Design the piece that holds a switchgear door shut when its quarter-turn lock is closed. It mounts on the inner end of the lock's spindle, a flat face 17 mm across, on a 20 mm round, with an M6 thread in its middle. Taking that axis and face as datum, the fixed keeper begins 38 mm to one side and 53 mm away runs into the cabinet's wall, their backs flush, with the space behind them clear to 145 mm from the axis; it is 40 mm tall, and its back lies 0.1 mm outward of the spindle's end face. A 90° turn must free the door. Allow for a 100 N pull at the keeper. The cabinet is dry, and 600 pieces are needed a year.

A flat strip does this job: clamped against the spindle's end, it lies just behind the keeper. I cut it by laser from 4 mm S235 and zinc it; nothing needs bending.

It is 20 mm wide and reaches 50 mm from the axis. That gives 12 mm of overlap on the keeper and stops 3 mm short of its root in the wall. The other end stops at 10 mm, level with the spindle's edge. Corners are rounded to 5 mm.

With 100 N acting 44 mm out, the moment at the 6.6 mm screw hole is 4.4 N m. The section left there, 13.4 x 4 mm, carries about 123 MPa, roughly half the yield strength.

The hole is round, so only the screw's clamping keeps the tongue from turning on the spindle. The screw must be tightened properly.

The part in CadQuery (millimetres):

```python
"""Lock tongue. The origin is on the spindle's axis; the face z = 4 lies against the spindle's end, and the keeper is toward -x."""

import cadquery as cq

NICHE_Y = (232, 678)
DOOR_LOCK = (285, 495)
thick = 4
d = 6.6

u0, u1 = NICHE_Y[0] - DOOR_LOCK[0] + 3, 10

result = (
    cq.Workplane("XY")
    .center((u0 + u1) / 2, 0)
    .rect(u1 - u0, 20)
    .extrude(thick)
    .edges("|Z")
    .fillet(5)
    .cut(cq.Workplane("XY").circle(d / 2).extrude(thick))
)
```
